- Task: carry a magnetic encoder ring on the end of a robot joint's motor shaft, and support a slowly turning tube on the same axis.
- Heights are from a shoulder on the shaft, toward the cap.
- Shaft: plain pilot 27 mm up to 1 mm, then M26 × 0.5 from 2 to 4.9 mm.
- Tube bearing: 20 × 27 × 4 mm, from 5.2 to 9.2 mm.
- Encoder ring: 41 × 56 × 1.5 mm, from 9.2 mm, true to the shaft. A read head hangs down to 11.1 mm.
- Brake round the shaft: 44 mm bore, up to 6.5 mm.
- Speed: 3,000 rpm.
- When a joint is dead, a fitter turns the shaft by this part, with a hand tool from the cap end, against 1.8 Nm of brake. It mustn't come loose in either direction.
- Volume: 6,000 a year.

The ring must run true at 3,000 rpm, so this is a turned part, in 6061-T6, which is light and doesn't disturb the magnets.

A thread alone centres poorly. A plain 27 mm bore therefore fits the shaft's pilot, and the M26 × 0.5 thread only pulls the hub against the shoulder. It is tightened to four times the brake's torque, 4 × 1.8 = 7.2 Nm, so winding a dead joint backward doesn't undo it.

The barrel is 36 mm across and passes the brake's bore with 4 mm to spare a side. Above the brake it widens to a 64 mm flange, 1.2 mm thick under the ring. The ring is bonded in a recess of 56.06 mm, whose rim stays 0.9 mm below the read head.

The tube's bearing presses into its own seat from above, 0.018 mm tight. Two 2 mm holes in the rim, on a 60 mm circle, take a face spanner.

The model, in build123d:

```python
"""Large motor hub. Screwed against the shaft's shoulder by a face spanner, to four times the brake's torque, so that the same spanner winds a dead joint;
to undo it, the shaft is held by the wave generator's screws.
The wire tube's bearing is pressed into an N7 seat of its own from above, and the motor's ring lies in the recess under the encoder board.
z runs toward the cap, and the shaft's shoulder, where the hub's lower face seats, is at z = 100.5."""

import math
from types import SimpleNamespace
from build123d import *

BUTTON_HEAD = {2.5: (4.7, 1.4, 1.5), 3: (5.7, 1.65, 2)}  # ISO 7380: head, height, key
BOND = 0.06
EDGE = 0.3
NOSE_DEPTH = 2
DISC_FLOAT = 0.5
BOARD_T, RING_T, HUB_FLANGE, SPACER = 1.6, 1.5, 1.2, 7
READ_HEAD_H, AIR_GAP = 0.9, 0.4  # the iC-MU's height, and its distance from the ring
HUB_PILOT = 1
HUB_RIM = 4
SPANNER_HOLE = 2
POLE_PAIR, TRACK_PITCH = 2.56, 3.6  # the iC-MU's magnetic period, and the distance of its two tracks
GASKET_RECESS = 1
LARGE = SimpleNamespace(
    name="Large", d=116, branch_z=74, branch_x=64, rim_z=133, blend=5,
    cap_h=5, cap_edge=2, disc_d=95, cap_pcd=105, cap_screw=(3, 8), cap_sleeve=(3.2, 4.5, 3),
    # link face and output flange
    boss_d=110, boss_h=3, pilot_d=88, spigot_h=3, bolt_pcd=102, bolts=12, bolt=(4, 35), grip=8, dowel=(4, 16), dowel_in=5,
    gear_z=9, gear_pilot_d=86, skirt_d=111, skirt_top=38, flange_pcd=98, flange_screw=(3, 10), key_hole=5, head_pocket=8, key_angle=0,
    key_way=6.5, key_step=56,
    # strain-wave gear, size 25
    gear=25, ring_top=30, spline_d=85, spline_top=42, spline_pcd=77, spline_screws=16, spline_screw=(4, 12), spot_d=7.5, spot_z=49,
    flex_d=61.2, cam_d=45.2, wave_z=(28, 36), wave_pcd=28.5, wave_screw=(3, 12), gear_grams=(610, 540, 160), torque=(125, 150),
    spline_ring=(65, 1.5), flange_ring=(87, 1.5),
    # shaft, bearings and seal
    tube_bore=17, tube_collar=24, tube_pitch=1, shaft_bore=22, shoulder_d=38.5, press=0.04, bearing_press=0.018,
    shaft_seal=(35, 42, 4), front=("6807-ZZ", 35, 47, 7), rear=("6806-ZZ", 30, 42, 7), rear_z=86, tube_bearing=("6704-2RS", 20, 27, 4),
    spring_h=1, lip_d=39, lip_t=1.5, hub_d=53, clip=(28.6, 36.4, 1.5),
    # frameless motor
    stator_d=85, stator_z=58, stack=25, winding=(54, 80, 4), stator_bore=52, rotor_seat=32, poles=20, slots=18,
    motor_grams=(500, 170), motor="1.8 Nm 13 A", amps=(16, 20),  # peak of its own motor, and of all that hangs behind it
    # cored rooms of the housing
    floor_z=50, bay_d=109, bay_z=(92, 119), rim_bore=99, wall=4, chuck_way=15,
    # rear carrier and brake
    carrier_d=97, carrier_z=88, carrier_top=94.5, carrier_pcd=91, carrier_screw=(3, 12), slot=(36, 14),
    brake_d=74, brake_top=107, brake_bore=44, brake_pcd=64, brake_screw=(3, 16), disc_z=(97, 99), brake_hub=(27.4, 36, 100),
    brake_grams=(330, 40), brake="1.8 Nm 12 W",
    # encoders and boards
    pole_pairs=64, ring=(41, 56), hub_boss=24, nut=(23, 2.5),
    post_pcd=89, post=(3, 18, 6, 5), board_screw=(3, 16), board_d=97, board_hole=24, link_at=(14, -31),
    motor_plug=(22, 12, 5.5), tube_mouth=19, tie_r=15.5, tube_bend=13, window_mouth=39, window_angle=15, motor_mouth=36, brake_mouth=38,
    way_x=55, core_d=2.6, earth_d=2, phase_d=2, phase_pitch=3.5, lead_r=44, sensor_mouth=(10, 41),
    motor_pins=[(0, y, 1.8) for y in (-3.5, 0, 3.5)], motor_plug_name="MR30 socket with its keyed plug, 30 A",
)
SMALL = SimpleNamespace(
    name="Small", d=78, branch_z=53, branch_x=49, rim_z=99, blend=6,
    cap_h=4, cap_edge=1.8, disc_d=61, cap_pcd=70, cap_screw=(2.5, 8), cap_sleeve=(2.7, 3.8, 2.5),
    # link face and output flange
    boss_d=70, boss_h=2, pilot_d=54, spigot_h=2.5, bolt_pcd=64, bolts=8, bolt=(3, 25), grip=6, dowel=(3, 12), dowel_in=4,
    gear_z=7, gear_pilot_d=52, skirt_d=72, skirt_top=27, flange_pcd=61, flange_screw=(2.5, 8), key_hole=4, head_pocket=6.2, key_angle=22.5,
    key_way=5, key_step=42,
    # strain-wave gear, size 14
    gear=14, ring_top=21, spline_d=50, spline_top=31, spline_pcd=44, spline_screws=8, spline_screw=(3, 8), spot_d=5.9, spot_z=35.5,
    flex_d=35, cam_d=25.1, wave_z=(19, 26), wave_pcd=15.5, wave_screw=(2, 8), gear_grams=(200, 170, 40), torque=(14, 28),
    spline_ring=(37, 0.8), flange_ring=(53, 1),
    # shaft, bearings and seal
    tube_bore=7.5, tube_collar=14, tube_pitch=0.5, shaft_bore=11, shoulder_d=21.6, press=0.03, bearing_press=0.012,
    shaft_seal=(20, 26, 4), front=("6704-ZZ", 20, 27, 4), rear=("6803", 17, 26, 5), rear_z=61, tube_bearing=("6700-2RS", 10, 15, 4),
    spring_h=0.8, lip_d=23.5, lip_t=1.2, hub_d=32, clip=(16.2, 22, 1),
    # frameless motor
    stator_d=50, stator_z=43, stack=15, winding=(33, 46, 3), stator_bore=31, rotor_seat=19, poles=14, slots=12,
    motor_grams=(110, 35), motor="0.3 Nm 3.5 A", amps=(5, 10),
    # cored rooms of the housing
    floor_z=37, bay_d=70, bay_z=(65, 86), rim_bore=64, wall=4, chuck_way=14,
    # rear carrier and brake
    carrier_d=60, carrier_z=62, carrier_top=67, carrier_pcd=55, carrier_screw=(2.5, 10), slot=(20.5, 8),
    brake_d=45, brake_top=77, brake_bore=27, brake_pcd=38, brake_screw=(2.5, 12), disc_z=(68.5, 70), brake_hub=(15.2, 21, 70.5),
    brake_grams=(95, 10), brake="0.3 Nm 6 W",
    # encoders and boards
    pole_pairs=32, ring=(16, 30), hub_boss=12.4, nut=(12, 2),
    post_pcd=55, post=(2.5, 15, 4, 4), board_screw=(2.5, 16), board_d=62, board_hole=13, link_at=(12, -19),
    motor_plug=(10, 11, 2.4), tube_mouth=13, tie_r=10.5, tube_bend=8, window_mouth=22.5, window_angle=0, motor_mouth=23, brake_mouth=23.5,
    way_x=35, core_d=2, earth_d=1.6, phase_d=1.2, phase_pitch=2, lead_r=27.5, sensor_mouth=(8, 24),
    motor_pins=[], motor_plug_name="Pico-Lock 2.0 socket with its keyed plug, 3 ways, 6.5 A",
)
SIGNAL_D, WIRE_GAP = 1, 0.1  # the harness is a row of three cores and a row of four thin wires
for s in (LARGE, SMALL):
    s.bolt_angle = 180 / s.bolts
    s.short_dowel = (s.dowel[0], 2 * s.dowel_in)
    s.tube_d = s.tube_bearing[1]
    s.tube_z = s.boss_h - 1.5
    s.pilot_depth = s.spigot_h + 1.5
    s.flange_z = s.boss_h - s.spigot_h
    s.flange_top = s.gear_z + 1.5
    s.flange_seat = s.boss_h + round(BUTTON_HEAD[s.flange_screw[0]][1] + 0.3, 1)
    s.groove_z = s.boss_h + 3
    s.pocket_top = s.ring_top + s.bolt[0] + s.grip + 0.5
    s.nose_z = s.wave_z[1] - NOSE_DEPTH
    s.lip_z = s.spline_top + s.shaft_seal[2]
    s.spring_z = s.lip_z + s.lip_t
    s.front_z = s.spring_z + s.spring_h
    s.hub_top = s.front_z + s.front[3]
    s.rotor_z = s.stator_z - 1
    s.stator_top = s.stator_z + s.stack
    s.brake_z = s.rear_z + s.rear[3]
    s.brake_seat = s.brake_top - s.brake_screw[0]
    s.flats_z = s.disc_z[0] - DISC_FLOAT
    s.motor_hub_z = s.brake_hub[2] + DISC_FLOAT
    s.encoder_z = s.carrier_top + s.post[1]
    s.encoder_top = s.encoder_z + BOARD_T
    s.head_r = (s.pole_pairs * POLE_PAIR / math.pi - TRACK_PITCH) / 2  # the master track is the outer one
    s.motor_ring_z = s.encoder_z - READ_HEAD_H - AIR_GAP - RING_T
    s.output_ring_z = s.encoder_top + READ_HEAD_H + AIR_GAP
    s.tube_bearing_z = s.motor_ring_z - s.tube_bearing[3]
    s.shaft_top = s.tube_bearing_z - 0.3
    s.shaft_thread = s.tube_bearing[2] - 1
    s.relief_z = s.motor_hub_z + HUB_PILOT
    s.tube_thread_z = s.encoder_z + 1
    s.hub_thread_z = s.tube_thread_z + 1  # the output hub can be set 1 mm lower or higher
    s.nut_z = s.output_ring_z + RING_T + HUB_FLANGE
    s.tube_top = s.nut_z + s.nut[1] + 0.6
    s.core_pitch = (s.core_d + s.earth_d) / 2 + WIRE_GAP
    s.bundle = (2 * s.core_pitch + s.core_d, s.core_d + WIRE_GAP + SIGNAL_D)
    s.drive_z = s.encoder_top + SPACER
    s.plug_z = s.drive_z + BOARD_T
    s.gasket_z = s.rim_z - GASKET_RECESS
    s.cap_seat = s.cap_sleeve[2] - GASKET_RECESS
DOWN = (Align.CENTER, Align.CENTER, Align.MAX)


class Round(float):
    """The radius of a profile's corner; a plain number in its place is a chamfer."""


def chamfered(profile):
    """The (r, z) corners of a closed profile, with its chamfers worked in."""
    points = []
    for before, (r, z, *size), after in zip(profile[-1:] + profile[:-1], profile, profile[1:] + profile[:1]):
        if size and not isinstance(size[0], Round):
            for other in (before, after):
                share = size[0] / math.dist(other[:2], (r, z))
                points.append((r + (other[0] - r) * share, z + (other[1] - z) * share))
        else:
            points.append((r, z))
    return points


def half_section(profile):
    """A sketch in the XZ plane, to be revolved about Z."""
    with BuildSketch(Plane.XZ) as sketch:
        Polygon(*chamfered(profile), align=None)
        for r, z, *size in profile:
            if size and isinstance(size[0], Round):
                fillet(sketch.vertices().sort_by_distance((r, z, 0))[0], float(size[0]))
    return sketch.sketch


def circle_of(pcd, count, start=0, z=0):
    """Places on a bolt circle."""
    return [Rot(0, 0, start + 360 * k / count) * Pos(pcd / 2, 0, z) for k in range(count)]


def bore(places, d, depth, mode=Mode.SUBTRACT):
    with Locations(*places):
        Cylinder(d / 2, depth, align=DOWN, mode=mode)


def spanner_places(pcd, z):
    return circle_of(pcd, 2, 0, z)


def motor_hub_profile(s):
    pilot, seat, thread = s.tube_bearing[2] / 2, (s.tube_bearing[2] - s.bearing_press) / 2, s.shaft_thread / 2
    barrel, recess, rim = s.brake_hub[1] / 2, (s.ring[1] + BOND) / 2, s.ring[1] / 2 + HUB_RIM
    under, top, thread_z = s.motor_ring_z - HUB_FLANGE, s.motor_ring_z + 1, s.relief_z + 0.2
    return [(pilot, s.motor_hub_z, 0.2), (barrel, s.motor_hub_z, EDGE), (barrel, under), (rim, under), (rim, top, EDGE), (recess, top, EDGE),
            (recess, s.motor_ring_z), (seat, s.motor_ring_z, EDGE), (seat, s.tube_bearing_z), (thread, s.tube_bearing_z), (thread, thread_z), (pilot, thread_z)]


def motor_spanner_places(s):
    return spanner_places(s.ring[1] + HUB_RIM, s.motor_ring_z + 1)


L = LARGE
s = L

with BuildPart() as hub:
    revolve(half_section(motor_hub_profile(s)), Axis.Z)
    bore(motor_spanner_places(s), SPANNER_HOLE, HUB_FLANGE + 1)

result = hub.part
```
